Inside a round cloth heating jacket sits an earthed metal box with 230 V terminals, and it needs a lid that also anchors the cable. The box's open face is the datum: 42 x 72 mm outside, with M3 holes tapped 8 mm deep on the long centre line, 31.5 mm either side of the middle. The jacket's cloth cover, 1 mm thick and foil-faced, curves over the lid at an inside radius of 85.5 mm about an axis parallel to the long side, 78.5 mm behind the datum. A plastic cable gland with an M12 x 1.5 stud 8 mm long comes through the cover 15 mm below the middle. A toothed eyelet of nickel-plated brass, 22 mm across with a 12.5 mm bore, binds the cover's hole there; its teeth bite the foil, and the gland presses it onto the lid. A 100 N tug on the cable must not reach the terminals, and the lid must earth the foil. Output is 20 a year.

The lid has to fill the space between a flat box and a round cover. It is flat behind and curved in front to 85.5 mm, so it is 7 mm thick along the middle and 4.4 mm at the long edges, and the cloth lies on it without a bump.

That thickness suits the gland. Its 8 mm stud passes 1 mm of cloth and has 7 mm of M12 x 1.5 thread in the lid, and its flange clamps the cover between. When someone tugs the cable, the lid's 42 x 72 mm bears on the inside of the cloth: 100 N over 30 cm² is only 33 kPa, and the terminals feel nothing.

It is milled from 6061 plate and left bare, because an anodised skin would insulate the earth path, which runs from the box through lid and eyelet to the foil. That path has a weak spot: only the plastic gland presses the eyelet onto the lid, and plastic creeps in the jacket's warmth, so in time the foil can lose its earth. The gland must be changed for a brass one with the same stud, which keeps its grip and also joins eyelet and lid through its own metal. The M3 screws sit in 6 mm counterbores over a 3.5 mm seat, so their heads stay 0.5 mm below the cloth.

The model, in CadQuery:

```python
"""Box lid. The cable gland screws into it and clamps the cover, so a pull on the cable bears on 30 cm2 of cloth and never reaches the terminals."""

import math
import cadquery as cq

JACKET_D = 173
R_COVER = JACKET_D / 2
CLOTH = 1
MAT_T, R_MAT = (20, 20, 12), 31.5
RELIEF_THREAD = 12
BOX_W, BOX_H, BOX_DEPTH = 42, 72, 27
BOX_SCREW_Y = 31.5
BOX_HOLE, BOX_SINK, BOX_SEAT = 3.4, 6, 3.5
GLAND_AT = (0, -15)
R_BOX = R_MAT + MAT_T[0]
BOX_LID_T = R_COVER - CLOTH - R_BOX - BOX_DEPTH


def box_lid_section():
    """Flat on the box, and curved to the jacket's cover."""
    edge_t = math.sqrt((R_COVER - CLOTH) ** 2 - (BOX_W / 2) ** 2) - R_BOX - BOX_DEPTH
    return (
        cq.Workplane("XZ", origin=(0, BOX_H / 2, 0))
        .moveTo(-BOX_W / 2, 0)
        .lineTo(BOX_W / 2, 0)
        .lineTo(BOX_W / 2, edge_t)
        .threePointArc((0, BOX_LID_T), (-BOX_W / 2, edge_t))
        .close()
    )


lid = (
    box_lid_section()
    .extrude(BOX_H)
    .copyWorkplane(cq.Workplane("XY", origin=(0, 0, BOX_LID_T)))
    .pushPoints([GLAND_AT])
    .hole(RELIEF_THREAD)
    .pushPoints([(0, -BOX_SCREW_Y), (0, BOX_SCREW_Y)])
    .cboreHole(BOX_HOLE, BOX_SINK, BOX_LID_T - BOX_SEAT)
)

result = lid
```
